Upright side member of a rail shuttle; two of them tie wheels, cross walls and deck together. Datum: midway between the axles, at the rail top; y runs along (front negative), z up. Sizes in mm.
- Wheel cartridges: 62 spigots at y ±335, z 80, each with four M6 on a 74 circle.
- 10 thick cross walls centred at y ±258 (M5 at z 35, 125, 160; 5 mm dowels at z 70, 185) and y ±203 (M5 at z 40, 67).
- Guide-roller brackets: M5 at z 30.5, y 410, 422, -450, -462.
- Floors: M5 from below at z 20, y ±290 and ±385.
- Current collectors: M5 from below at z 20, y ±75 and ±125; 16 mm cable holes at y ±100, z 40.
- Deck skirt: M4 at z 68, y -110, 40, 110.
- Sills: M4 at y ±162, z 60, and at y ±243, z 27 and 58.
- Hoods: M4 at y ±266, z 138; y ±335, z 174; y 406 and -411, z 138; y -425, z 54.
- Sensors: M8 x 1 at y ±9, z 33; M3 at y ±227, z 79 and 86, and at y ±240, z 67 and 74; 10 mm holes for their leads at y ±287, z 185, and y ±185, z 45.
- Tensioning screws of the arms' drive belts: M4, passing through at y ±249, z 71.7.
- Deck underside at z 79.5 for |y| under 215; moving racks pass at z 92.5 from |y| 219 to 246.
- Lifting and towing shackles, which need a 20 mm hole, at y ±315, z 185.
- Gross 125 kg on both members, at worst midway between axles.
- 600 a year; one shape for left and right.

The axles must be parallel, so both cartridge seats have to come from one set-up. Plate allows that: 10 mm 6061, laser-cut, with the seats finished on the router. All face holes go right through, so one piece serves either side.

The depth is set at the waist, which stops at z 78 under the deck and is 58 mm deep. Half of 125 kg on a 670 mm span gives 613 × 670/4 = 103 N m, and 103,000/5,607 = 18 MPa, a little more beside the small holes there. Thickness is set by the threads: 10 mm gives the M6 screws full grip and leaves 2.5 mm beside the M5 threads in the lower edge.

Ears rise to z 90 next to the walls, 2.5 mm under the racks. The ends rise to about 210 to hold the shackles. Each dowelled wall has its lower dowel in a reamed hole and the upper one in an upright slot, so small errors in their spacing don't matter.

The model, in build123d:

```python
"""Side frame."""

import math
from typing import NamedTuple
from build123d import *

X = Vector(1, 0, 0)
Z = Vector(0, 0, 1)
SIDES = (1, -1)
PITCH = {2: 0.4, 3: 0.5, 4: 0.7, 5: 0.8, 6: 1, 8: 1.25}
CLEAR = {2: 2.4, 3: 3.4, 4: 4.5, 5: 5.5, 6: 6.6, 8: 9}
SINK = 2.24  # ISO 10642 head, in diameters
WHEEL_D = 160
AXLE_Y = 335
AXLE_Z = WHEEL_D / 2
ROLLER_BACK = 10
ROLLER_ARM_Z = 26.5
ROLLER_ARM_T = 8
ROLLER_ARM_SCREWS = (-28, -16)
HOUSING_D = 62
HOUSING_BOLT_R = 37
FRONT_END, REAR_END = 488, 448
PLATE, FRAME_X, FRAME_Z, FRAME_WAIST, FRAME_BACK = 10, 296, 20, 78, 16
FRAME_TOPS = {REAR_END: [(259, 210), (300, 210), (345, 200), (390, 180)], FRONT_END: [(259, 210), (310, 210), (380, 198), (430, 179)]}
FRAME_END_Z, FRAME_EAR = 156, (216, 90)
HOME_LEAD_HOLE, BAY_LEAD_HOLE, LEAD_HOLE_D = (287, 185), (185, 45), 10  # y and z of the sensor leads' holes in the side frames
LIFT_HOLE, LIFT_HOLE_D = (315, 185), 20  # for a lifting or towing shackle at each corner
BULK_Y, BULK_TOP = 253, 200
BULK_MID = BULK_Y + PLATE / 2
BULK_SCREW_Z, BULK_DOWEL_Z = (35, 125, 160), (70, 185)  # the screws' heads stand 5 outside the tyres
DOWEL_SLOT = (2, 5.05)  # run and width: of two dowels that locate a plate, the second stands in a slot that points at the first
CROSS_Y = 198
CROSS_SCREW_Z = (40, 67)
CROSS_MID = CROSS_Y + PLATE / 2
FLOOR_SCREWS = [(s * (FRAME_X + PLATE / 2), y) for s in SIDES for y in (290, 385)] + [(s * 100, BULK_MID) for s in SIDES]
DECK_SCREWS = [(y, 68) for y in (-110, 40, 110)]
SILL_SCREWS = [(s * y, z) for s in SIDES for y, z in ((162, 60), (243, 58), (243, 27))]
MARK_SLOTS = [(s * 9, 40) for s in SIDES]
EYE_D = 8
RAIL_EYES = [(y, 33) for y, _ in MARK_SLOTS]  # they look at the rail between the rollers' track and the conductors
GAP_EYE_SCREWS = [(227, z) for z in (79, 86)]
SHELF_EYE = (313, 240, 85)
SHELF_EYE_SCREW_Z = (67, 74)
LOOP_TEETH = 16
IDLER_TEETH = 12
LOOP_PITCH = 10
LOOP_R, IDLER_R = (teeth * LOOP_PITCH / math.tau for teeth in (LOOP_TEETH, IDLER_TEETH))
LOOP_TOOTH = (2.5, 7.3, 5)
LOOP_WEB = (0.83, 1.1)
LOOP_GUIDE_Z = (76, 87.3, 91.5)
IDLER_Z = LOOP_GUIDE_Z[1] + 0.2 + LOOP_TOOTH[0] + LOOP_WEB[0] - IDLER_R
IDLER_FOOT = (22, 8)
JACK_Y = BULK_Y - IDLER_FOOT[1] / 2
HOOD_SCREWS = {REAR_END: [(266, 138), (AXLE_Y, 174), (406, 138)], FRONT_END: [(266, 138), (AXLE_Y, 174), (411, 138), (425, 54)]}  # clear of the arch's edge
COLLECTOR_SCREW_Y = (75, 125)
COLLECTOR_HOLE = (100, 40, 16)


class Bore(NamedTuple):
    """A hole: its mouth, the way in, and "drill", "ream" or "tap". head is a countersink (diameter,) or a counterbore (diameter, depth)."""
    at: tuple
    way: Vector
    d: float
    depth: float
    kind: str = "drill"
    blind: bool = False
    head: tuple = ()
    fine: float = 0

    @property
    def pitch(self):
        return self.fine or PITCH[self.d]

    @property
    def drill(self):
        return round({"tap": lambda: self.d - self.pitch, "ream": lambda: self.d - 0.2}.get(self.kind, lambda: self.d)() + 0.001, 1)

    @property
    def drill_depth(self):
        return self.depth + (2 * self.pitch if self.blind and self.kind == "tap" else 0)


def passing(size, at, way, depth, sunk=False):
    return Bore(at, way, CLEAR[size], depth, head=(round(SINK * size, 2),) if sunk else ())


def tapped(size, at, way, depth, blind=True, fine=0):
    return Bore(at, way, size, depth, "tap", blind, fine=fine)


def seat(at, way):
    """A place whose z points along way, and whose x points up if it can."""
    way = Vector(way)
    return Location(Plane(at, x_dir=X if abs(way.Z) > 0.9 else Z, z_dir=way))


def turned(profile):
    """The solid of a profile of (r, z) about z."""
    return Solid.revolve(Face(Wire.make_polygon([(r, 0, z) for r, z in profile])), 360, Axis.Z)


def drill(bores):
    """Takes the bores out of the part that is being built."""
    tools = []
    for b in bores:
        r, core = b.d / 2, b.drill / 2
        mouth = [(r, 0)] if not b.head else [(b.head[0] / 2, 0), (r, b.head[0] / 2 - r)] if len(b.head) == 1 else [(b.head[0] / 2, 0), (b.head[0] / 2, b.head[1]), (r, b.head[1])]
        point = [(core, b.depth), (core, b.drill_depth)] * (b.drill_depth > b.depth) + [(0, b.drill_depth + 0.6 * core * b.blind)]
        tools.append(seat(b.at, b.way) * turned([(0, 0), *mouth, (r, b.depth), *point]))
    add(tools, mode=Mode.SUBTRACT)


def rounded(points, radius):
    """A face through points, with one radius for all corners or one for each."""
    face = Face(Wire.make_polygon(points))
    for p, r in zip(points, radius if isinstance(radius, (list, tuple)) else [radius] * len(points)):
        if r:
            face = face.fillet_2d(r, [face.vertices().sort_by_distance(Vector(p))[0]])
    return face if face.normal_at().Z > 0 else -face


def ring_of(count, r, z=0, first=0):
    return [(r * math.cos(a), r * math.sin(a), z) for a in (math.radians(first) + k * math.tau / count for k in range(count))]


def slot(centres, width):
    with BuildSketch() as outline:
        SlotCenterToCenter(centres, width)
    return outline.face()


BY_END = ((1, REAR_END), (-1, FRONT_END))
HOUSING_BOLTS = ring_of(4, HOUSING_BOLT_R, first=45)
FRAME_BORES = [
    *(tapped(6, (0, t * AXLE_Y + u, AXLE_Z + v), X, PLATE, False) for t in SIDES for u, v, _ in HOUSING_BOLTS),
    *(passing(5, (0, t * BULK_MID, z), X, PLATE) for t in SIDES for z in BULK_SCREW_Z),
    *(Bore((0, t * BULK_MID, BULK_DOWEL_Z[0]), X, 5, PLATE, "ream") for t in SIDES),
    *(passing(5, (0, t * CROSS_MID, z), X, PLATE) for t in SIDES for z in CROSS_SCREW_Z),
    *(passing(5, (0, t * (end - ROLLER_BACK + y), ROLLER_ARM_Z + ROLLER_ARM_T / 2), X, PLATE) for t, end in BY_END for y in ROLLER_ARM_SCREWS),
    *(tapped(4, (0, t * y, z), X, PLATE, False) for t, end in BY_END for y, z in HOOD_SCREWS[end]),
    *(tapped(4, (0, y, z), X, PLATE, False) for y, z in SILL_SCREWS + DECK_SCREWS),
    *(tapped(EYE_D, (0, y, z), X, PLATE, False, fine=1) for y, z in RAIL_EYES),
    *(tapped(3, (0, t * y, z), X, PLATE, False) for t in SIDES for y, z in GAP_EYE_SCREWS + [(SHELF_EYE[1], z) for z in SHELF_EYE_SCREW_Z]),
    *(passing(4, (0, t * JACK_Y, IDLER_Z), X, PLATE) for t in SIDES),
    *(Bore((0, t * y, z), X, LEAD_HOLE_D, PLATE) for t in SIDES for y, z in (HOME_LEAD_HOLE, BAY_LEAD_HOLE)),
    *(tapped(5, (PLATE / 2, t * y, FRAME_Z), Z, 12) for t in SIDES for y in (*(y for x, y in FLOOR_SCREWS if x > FRAME_X), *COLLECTOR_SCREW_Y)),
]


def frame_outline(spare=0):
    """In (y, z). It follows the hoods and the racks within 8, which keeps fingers from the belts. spare is left in the two seats for the bearing housings."""
    rear, front = ([(t * y, z) for y, z in ((end - FRAME_BACK, FRAME_Z), (end - FRAME_BACK, FRAME_END_Z), *FRAME_TOPS[end][::-1], (BULK_Y, BULK_TOP),
                                            (BULK_Y, FRAME_EAR[1]), FRAME_EAR, (FRAME_EAR[0], FRAME_WAIST))] for t, end in BY_END)
    radii = (2, 5, 50, 50, 50, 3, 3, 3, 2, 1)
    with BuildSketch() as outline:
        add(rounded(rear + front[::-1], radii + radii[::-1]))
        with Locations(*((t * AXLE_Y, AXLE_Z) for t in SIDES)):
            Circle(HOUSING_D / 2 - spare, mode=Mode.SUBTRACT)
        with Locations(*((t * COLLECTOR_HOLE[0], COLLECTOR_HOLE[1]) for t in SIDES)):
            Circle(COLLECTOR_HOLE[2] / 2, mode=Mode.SUBTRACT)
        with Locations(*((t * LIFT_HOLE[0], LIFT_HOLE[1]) for t in SIDES)):
            Circle(LIFT_HOLE_D / 2, mode=Mode.SUBTRACT)
    return outline.face()


def frame_slots():
    """In (y, z), for each bulkhead's upper dowel."""
    return [Pos(t * BULK_MID, BULK_DOWEL_Z[1]) * Rot(0, 0, 90) * slot(*DOWEL_SLOT) for t in SIDES]


slots = frame_slots()
with BuildPart() as part:
    extrude(Plane.YZ * frame_outline(), PLATE, dir=X)
    for opening in slots:
        extrude(Plane.YZ * opening, PLATE, dir=X, mode=Mode.SUBTRACT)
    drill(FRAME_BORES)

result = part.part
```
